- Purpose: hold the lower ends of both legs' vertical turning axes under a walking robot's pelvis.
- Datum: midway between the two axes, at the lower faces of their bearings. The axes are 134 mm apart.
- Bearings: 8 x 16 x 5 mm, already pressed on the leg pivots. Below each sits a wave spring, 15.6 mm across and 1.5 mm high when fitted, pushing up with 80 N. The upper bearings fix the legs' height, so these must find their own.
- Two slanting struts end on an upright plane 46 mm ahead, with 4.5 mm holes 15 mm to either side and 0.5 mm above the datum.
- A stirrup stands 4 mm above the datum. It has M4 threads 9 mm to either side, 12 and 29 mm ahead, and 5 mm pin holes 8 mm to either side, 20.5 mm ahead.
- Each leg's hip link swings round an end of the brace. Leaning fully inward, 15 degrees, it comes within 10.8 mm of the turning axis, 4 mm above the datum.
- Load: 262 N sideways or fore and aft at each bearing.
- Four a year.

Both bearings must stay in line with those above them, so the two seats are bored in one set-up in a single milled plate. It is 7 mm thick and 155 mm wide.

The seats are 16.02 mm in diameter, so the 16 mm rings slide. They are 5.5 mm deep: 4 mm of the bearing and the 1.5 mm spring. The spring takes up the tolerance in height between upper and lower bearings, and retaining compound then fixes the ring. A 1.5 mm floor carries the spring, and about 2.5 mm of wall stands round each seat. It can't be thicker: the plate's ends, of 10.5 mm radius, clear the hip links by only 0.3 mm.

The load lies in the plate's plane, where it is stiff. At the root of an arm, 262 N x 45 mm on a section 7 x 43 mm gives 5.5 MPa. The spring bends the plate the weak way: 80 N x 45 mm on 43 x 7 mm adds 10 MPa, and 16 MPa in all is still little for 7075. 7075 is chosen for the threads: the struts' M4 screws enter the plate's front edge, with only 1.5 mm of metal on either side.

The stirrup's screws come from below, with their heads sunk 2.5 mm. Two 5 mm pins locate the brace.

CAD program (build123d, mm):

```python
"""Lower brace. The origin lies midway between the axes on the plate's underside, 3 mm below the datum; ahead is -y. The lower yaw bearings slide in their seats on wave springs, which take up the hips' length and set the preload; retaining compound keeps them there."""

from collections import namedtuple
from math import acos, atan2, cos, dist, radians, sin, tan
from build123d import *

HIP_SPAN = 134
YAW_X = HIP_SPAN / 2
PITCH = {2: 0.4, 2.5: 0.45, 3: 0.5, 4: 0.7, 5: 0.8, 6: 1}  # ISO metric coarse
CLEARANCE = {2: 2.4, 2.5: 2.9, 3: 3.4, 4: 4.5}
LEAD = 0.4  # lead-in of seats, bores and shaft ends
BEARING_GRIP = 0.01  # of pressed bearings; not used here, where the seats slide
SLIP = 0.02  # play of the bearings in their seats, added to the bore
Bearing = namedtuple("Bearing", "bore outside width split grip", defaults=[BEARING_GRIP])
SMALL_BEARING = Bearing(8, 16, 5, 10.6)
WAVE_SPRING = (15.6, 12.8, 1.5)  # outside, bore and fitted height
FRONT = -60
BEAM_WALL = 7
BRACE_Z, BRACE_T, BRACE_END, BRACE_NOSE, BRACE_SINK = -114, 7, 10.5, 22, 2.5
STRUT_FOOT = (15, BRACE_Z + BRACE_T / 2)
STRUT_FLAT = 7
BRACE_FRONT = FRONT + BEAM_WALL + STRUT_FLAT
STIRRUP_Y = (-43, -5)
STIRRUP_FOOT_SCREWS = [(9, -29), (9, -12)]
STIRRUP_PIN = (5, 16)
STIRRUP_FOOT_PIN = (8, -20.5)
PIVOT_PROUD = 1


def on(point, normal, x=None):
    """A place on a face: z leaves the face at the point."""
    return Plane(origin=point, z_dir=normal, x_dir=x).location


def both(*points):
    """The points and their mirror images in x."""
    return [(s * p[0], *p[1:]) for s in (1, -1) for p in points]


Y = Vector(0, 1, 0)
Z = Vector(0, 0, 1)
Hub = namedtuple("Hub", "x y r")


class Outline(BaseSketchObject):
    """A closed outline, anticlockwise, through corners (x, y), rounded corners (x, y, r) and round each Hub."""

    def __init__(self, *nodes, mode=Mode.ADD):
        points = []
        for k, node in enumerate(nodes):
            if isinstance(node, Hub):
                ends = [(nodes[k - 1], 1), (nodes[(k + 1) % len(nodes)], -1)]
                a, b = (atan2(p[1] - node.y, p[0] - node.x) + s * acos(node.r / dist(p[:2], node[:2])) for p, s in ends)
                arc = [Vector(node.x + node.r * cos(t), node.y + node.r * sin(t)) for t in (a, a + (b - a) % radians(360) / 2, b)]
                points.append((arc, 0))
            else:
                points.append(([Vector(*node[:2])], node[2] if len(node) > 2 else 0))
        runs = []
        for k, (run, r) in enumerate(points):
            if r:
                u, v = (points[k - 1][0][-1] - run[0]).normalized(), (points[(k + 1) % len(points)][0][0] - run[0]).normalized()
                half = acos(u.dot(v)) / 2
                run = [run[0] + u * (r / tan(half)), run[0] + (u + v).normalized() * (r / sin(half) - r), run[0] + v * (r / tan(half))]
            runs.append(run)
        edges = [Edge.make_three_point_arc(*run) for run in runs if len(run) == 3]
        edges += [Edge.make_line(a[-1], b[0]) for a, b in zip(runs, runs[1:] + runs[:1]) if (a[-1] - b[0]).length > 1e-6]
        super().__init__(Face(Wire(edges)), mode=mode)


def symmetric(*nodes):
    """The nodes of the right half, bottom to top, and their mirror images."""
    return [*nodes, *(Hub(-n.x, n.y, n.r) if isinstance(n, Hub) else (-n[0], *n[1:]) for n in reversed(nodes) if n[0])]


class Turned(BasePartObject):
    """A half section (radius, z) revolved about z."""

    def __init__(self, *section, mode=Mode.ADD):
        points = [(r, 0, z) for k, (r, z) in enumerate(section) if dist((r, z), section[k - 1]) > 1e-6]
        super().__init__(Solid.revolve(Face(Wire.make_polygon(points)), 360, Axis.Z), mode=mode)


class Bore(Turned):
    """A hole down from z = 0 in steps (diameter, depth), with a 90 degree lead-in, and a drill's point if it is blind."""

    def __init__(self, *steps, lead=0, point=False, above=0):
        r = steps[0][0] / 2
        section, top = [(0, above), (r + lead, above), (r + lead, 0)], lead
        for d, depth in steps:
            section += [(d / 2, -top), (d / 2, -depth)]
            top = depth
        super().__init__(*section, (0, -top - point * steps[-1][0] / 2 / tan(radians(59))), mode=Mode.SUBTRACT)


def Tapped(size, depth):
    """A blind tapped hole; the core hole runs three pitches deeper."""
    return Bore((size, depth), (size - PITCH[size], depth + 3 * PITCH[size]), point=True)


PIVOT_SEAT = SMALL_BEARING.width - PIVOT_PROUD + WAVE_SPRING[2]


def run(link, *points, by=(0, 0, 0)):
    """Not used for this part."""
    return [(link, Vector(p) + Vector(by)) for p in points]


with BuildPart() as brace:
    with BuildSketch():
        Outline(*symmetric((BRACE_NOSE, BRACE_FRONT, 3), Hub(YAW_X, 0, BRACE_END), (BRACE_NOSE - 4, STIRRUP_Y[1] + 1, 12)))
    extrude(amount=BRACE_T)
    with Locations(*both((YAW_X, 0, BRACE_T))):
        Bore((SMALL_BEARING.outside + SLIP, PIVOT_SEAT), (SMALL_BEARING.bore + 2, BRACE_T), lead=LEAD)  # H7
    with Locations(*[on((x, BRACE_FRONT, BRACE_T / 2), -Y) for x, _ in both(STRUT_FOOT)]):
        Tapped(4, 10)
    with Locations(*[on((*p, 0), -Z) for p in both(*STIRRUP_FOOT_SCREWS)]):
        Bore((8, BRACE_SINK), (CLEARANCE[4], BRACE_T))
    with Locations(*both((*STIRRUP_FOOT_PIN, BRACE_T))):
        Bore((STIRRUP_PIN[0], BRACE_T))

result = brace.part
```
